A toy robot's right inner shin, topped by half the car's rear window.

Datum, in mm: x outward from the centre plane, y rearward from 44.6 behind the front axle, z from the ground.

- Thigh: knuckle x 7.0 to 10.3, 4 half depth, knee axis y 23.5, z 12.5; bends 90° between stops.
- Foot: lug from x 4.95, axis y 56, z 26.
- Outer shell: bosses ending at x 12, y 35.5, z 17 and y 56.6, z 16.
- Torso prong: outside x 2.05, z 4.5 to 8, tip at y 22. It aligns the closed car; the shin leaves it rearward.
- Left shin: a tab 4 long, 2 high, reaching x 1.9 at y 46, z 8.6; grip it, but let either leg swing out.
- Cabin: rear edge at z 30, y 14, load 55 N.
- Roof frame: key 1.3 wide at y 15, to x 5.5.
- Coiled hinge pins for 2 mm holes, driven from the centre plane: knee 8 long from x 4.65, ankle 14 long from x 0.95. Shell screws: 2 x 6, head 3.8 wide.

Quantity: 100,000 yearly.

Everything hangs on a flat plate beside the centre seam, 1.8 mm thick, with 0.15 mm left to the centre plane. The plate is also the inner wall of a pocket for the prong. The pocket starts at y 16.3, so the prong lies 5.7 mm deep and the leg can neither drop nor spread. Its mouth is flared.

The slot for the tab is only 1.9 mm high for a 2 mm tab. The strip of plate below it, about 1.25 mm deep, springs and grips. The slot is 12 mm long to let that strip bend; the tab leaves on an arc around the hip, but this shifts it by less than 0.5 mm.

A hollow cap forms the window, slotted for the frame's key. Its floor stops the knee straight, and a block beyond the knuckle stops it at 90°. A level shelf in front takes the cabin's edge at z 29.95.

Long cups reach out to the shell's bosses, with the screw heads sunk inside. One ABS moulding holds all these positions together.

The part in CadQuery (millimetres):

```python
"""Shin right.

Built with x outward, as in the brief; the last step mirrors it, so the finished part lies at negative x.
"""

import math
import cadquery as cq

WALL = 1.4
DRAFT, CORE_DRAFT = 1.0, 0.6
SPLIT = 0.15  # half of the centre seam
PLAY = 0.15  # beside a knuckle
PIN_D, PIN_ACCESS, PIN_LEAD = 2.0, 3.6, 0.4  # a hinge pin's hole, the well for its driver, and the lead-in
SCREW_FREE = 2.2
SCREW_SEAT = 4.2
LIMB_Z = 12.5
HIP = (7.5, 2.5, LIMB_Z)
THIGH = (21.0, 4.6, 4.0)
KNEE = (HIP[1] + THIGH[0], LIMB_Z)
ANKLE = (56.0, 26.0)
KNUCKLE_X = (-0.5, 2.8)
KNEE_PIN_X = 4.65
ANKLE_PIN_X = 0.95
CABIN_SEAT_Z = 30.0  # the edge of the rear wall lies here on a shelf of each knee cap
DOOR_REAR = 16.0
QUARTER_FRONT = DOOR_REAR + 0.3
SHIN_SCREWS, SHIN_SEAT = [(35.5, 17.0), (56.6, 16.0)], 12.0
ANKLE_LUG_X = (4.95, 11.5)
CAP = [(SPLIT, [(12.4, 35.8), (20, 35.4), (27.6, 32.1)]), (8.3, [(12.7, 35.5), (20, 34.9), (27.3, 31.6)]), (16.4, [(13.1, 34.8), (20, 33.7), (26.8, 30.3)])]
CAP_SIDE = [(16.3, 15), (16.1, 28.2), (12.2, 36.5)]  # (x, z)
CAP_NOTCH, CAP_NOTCH_X = [(21.6, 37), (21.6, 31), (26.2, 29.5), (29, 29.5), (29, 37)], 4.0
SHIN_PLATE = [(23, 3.4), (27, 6.4), (61.0, 6.4, 1), (61.0, 25.5), (52, 27.0), (40, 28.3), (29.6, 30.9), (26.5, 30.9), (26.5, 17.5), (17, 17.5), (17, 9.0), (23, 9.0)]
PRONG_Z, PRONG_TIP, CLAW_MOUTH, CLAW_PLAY = (4.5, 8.0), 22.0, 16.3, 0.1
PRONG_ROOM = 0.6  # beyond a prong's tip, for the stub of its gate
CLAW, CLAW_X = [(CLAW_MOUTH, 3.8), (18.3, 2.9), (24.1, 2.9, 1), (24.1, 9.6), (CLAW_MOUTH, 9.6)], 4.7
CLAW_LEAD_IN = [(1.3, CLAW_MOUTH - 0.1), (2.1, CLAW_MOUTH - 0.1), (2.1, CLAW_MOUTH + 1.1)]
CABIN_SEAT, CABIN_SEAT_X = [(9.7, 29.5), (10.6, CABIN_SEAT_Z - 0.05), (15.6, CABIN_SEAT_Z - 0.05), (16.5, 27.3), (9.7, 28.8)], 12.5  # the shelf under the cabin's rear wall
SHIN_T, CHEEK_D, CUP_D, KNEE_STOP = 1.8, 5.8, 7.2, 2.4
LEG_TAB = (46, 8.6, 4.0, 2.0)
LEG_SLOT_L = 12.0
LEG_NIP = 0.1
HOOP_KEY = (14.3, 15.6, 5.5)


def rect(u0, u1, v0, v1):
    return [(u0, v0), (u1, v0), (u1, v1), (u0, v1)]


def inset(points, by):
    """The outline with each side moved inward; by is one distance or one for each side. Corner radii follow."""
    n = len(points)
    by = by if isinstance(by, (list, tuple)) else [by] * n
    ps = [cq.Vector(*p[:2]) for p in points]
    turn = math.copysign(1, sum(a.cross(b).z for a, b in zip(ps, ps[1:] + ps[:1])))
    normals = [cq.Vector(0, 0, turn).cross(b - a).normalized() for a, b in zip(ps, ps[1:] + ps[:1])]
    out = []
    for k, p in enumerate(ps):
        a, b = normals[k - 1], normals[k]
        det = a.cross(b).z
        if abs(det) < 1e-6:
            q = p + b * by[k]
        else:
            q = p + cq.Vector((by[k - 1] * b.y - by[k] * a.y) / det, (by[k] * a.x - by[k - 1] * b.x) / det)
        r = points[k][2] if len(points[k]) > 2 else 0
        out.append((q.x, q.y, max(r - by[k] * math.copysign(1, det * turn), 0.05) if r else 0))
    return out


def outline(x, points, blends=None):
    """A closed wire through (y, z, radius) at x, whose corners are rounded by their radii, or blended over a length each way."""
    corners = [cq.Vector(x, p[0], p[1]) for p in points]
    edges, ends, n = [], [], len(corners)
    for k, p in enumerate(corners):
        a, b = corners[k - 1] - p, corners[(k + 1) % n] - p
        u, v, half = a.normalized(), b.normalized(), a.getAngle(b) / 2
        radius = points[k][2] if len(points[k]) > 2 else 0
        if radius:
            back = radius / math.tan(half)
            crown = p + (u + v).normalized() * (radius / math.sin(half) - radius)
            start, end = p + u * back, p + v * back
            ends.append((start, end, cq.Edge.makeThreePointArc(start, crown, end)))
        elif blends and blends[k]:
            start, end = p + u * min(blends[k], 0.48 * a.Length), p + v * min(blends[k], 0.48 * b.Length)
            ends.append((start, end, cq.Edge.makeBezier([start, p, end])))
        else:
            ends.append((p, p, None))
    for (_, end, corner), (start, _, _) in zip(ends, ends[1:] + ends[:1]):
        if corner is not None:
            edges.append(corner)
        if (start - end).Length > 1e-5:
            edges.append(cq.Edge.makeLine(end, start))
    return cq.Wire.assembleEdges(edges)


def prism(points, start, end, draft=DRAFT):
    """The outline (y, z, radius) drawn along x from start to end, narrowing by the draft."""
    far = inset(points, abs(end - start) * math.tan(math.radians(draft)))
    return cq.Workplane(obj=cq.Solid.makeLoft([outline(start, points), outline(end, far)], True))


def rods(points, d, start, end, draft=DRAFT):
    """Bosses or core pins along x, of diameter d at start, narrowing to their end."""
    return cq.Workplane("YZ", origin=(start, 0, 0)).pushPoints(points).circle(d / 2).extrude(end - start, taper=draft)


def pin_hole(at, mouth, tip, d=PIN_D):
    """A hole along x for a hinge pin, with a lead-in."""
    section = [(mouth - 0.1, 0), (mouth - 0.1, d / 2 + PIN_LEAD + 0.1), (mouth + PIN_LEAD, d / 2), (tip, d / 2), (tip, 0)]
    return cq.Workplane("XY", origin=(0, *at)).polyline(section).close().revolve(360, (0, 0, 0), (1, 0, 0))


def cap_body(depth=0.0):
    """The knee cap, whose floor stops the knee straight; with a depth, the room so far inside."""
    floor, sections = LIMB_Z + THIGH[2] - 0.02, []
    for x, top in CAP:
        lean = x * math.tan(math.radians(CORE_DRAFT))
        section = [*top, (top[-1][0] + 0.8, floor + lean), (QUARTER_FRONT + 0.4 + lean, floor + lean), (QUARTER_FRONT + 0.3 + lean, 25.6)]
        sections.append(outline(x - bool(depth), inset(section, depth), [0.3, 4, 1.5, 0.3, 0.3, 0]))
    side = inset([(-3, 15), *CAP_SIDE, (-3, 36.5)], [0, depth, depth, 0, 0])
    bounds = cq.Workplane("XZ", origin=(0, 32, 0)).polyline([p[:2] for p in side]).close().extrude(22)
    return cq.Workplane(obj=cq.Solid.makeLoft(sections)).intersect(bounds)


def cap_notch():
    """The notch in the knee cap's rear edge."""
    bounds = cq.Workplane("YZ", origin=(-1, 0, 0)).polyline(rect(20, 28.9, 29, 38)).close().extrude(7)
    return prism(CAP_NOTCH, -1, CAP_NOTCH_X).intersect(bounds)


def cap_key_slot():
    """The slot for the roof frame's key."""
    return prism(rect(HOOP_KEY[0] - 0.1, HOOP_KEY[1] + 0.1, 33, 38), -1, HOOP_KEY[2] + 0.1, CORE_DRAFT)


def claw():
    """The pocket for the torso's prong. The shin's plate is its inner wall."""
    (low, high), floor, wall = (PRONG_Z[0] - CLAW_PLAY, PRONG_Z[1] + CLAW_PLAY), PRONG_TIP + PRONG_ROOM, SPLIT + SHIN_T
    pocket = [(CLAW_MOUTH - 1, low), (floor, low, 0.4), (floor, high, 0.4), (CLAW_MOUTH + 0.6, high), (CLAW_MOUTH - 1, high + 1.1)]
    lead_in = cq.Workplane("XY", origin=(0, 0, low)).polyline(CLAW_LEAD_IN).close().extrude(high - low)
    return (
        prism(CLAW, SPLIT, CLAW_X, CORE_DRAFT)
        .cut(prism(pocket, wall, CLAW_X + 0.1, -CORE_DRAFT))
        .cut(lead_in)
    )


def shin_body():
    cheek, stop = HIP[0] + KNUCKLE_X[0] - PLAY, KNEE[0] + THIGH[2] + 0.05
    return (
        prism(SHIN_PLATE, SPLIT, SPLIT + SHIN_T)
        .union(cap_body())
        .union(claw())
        .union(prism(CABIN_SEAT, SPLIT, CABIN_SEAT_X, CORE_DRAFT))
        .union(prism(rect(stop, stop + KNEE_STOP, 7, 17.6), SPLIT, HIP[0] + KNUCKLE_X[1], CORE_DRAFT))
        .cut(cap_body(WALL))
        .cut(cap_notch())
        .cut(cap_key_slot())
        .union(rods([KNEE], CHEEK_D + 0.2, SPLIT, cheek))
        .union(rods([ANKLE], CHEEK_D + 0.2, SPLIT, ANKLE_LUG_X[0] - PLAY))
        .cut(rods([KNEE], PIN_ACCESS + 0.2, 0, KNEE_PIN_X))
        .cut(rods([ANKLE], PIN_ACCESS + 0.2, 0, ANKLE_PIN_X))
        .cut(pin_hole(KNEE, KNEE_PIN_X, cheek))
        .cut(pin_hole(ANKLE, ANKLE_PIN_X, ANKLE_LUG_X[0]))
        .union(rods(SHIN_SCREWS, CUP_D + 0.4, SPLIT, SHIN_SEAT))
        .cut(rods(SHIN_SCREWS, SCREW_SEAT + 0.5, 0, SHIN_SEAT - WALL))
        .cut(rods(SHIN_SCREWS, SCREW_FREE, 0, SHIN_SEAT, 0))
    )


def make_shin_right():
    """Its slot is long enough for the strip below it to spring; the tab's arc around either hip needs far less."""
    y, z, _, high = LEG_TAB
    slot = cq.Workplane("YZ", origin=(0, y, z)).slot2D(LEG_SLOT_L, high - LEG_NIP).extrude(SPLIT + SHIN_T)
    return shin_body().cut(slot).mirror("YZ")


result = make_shin_right()
```
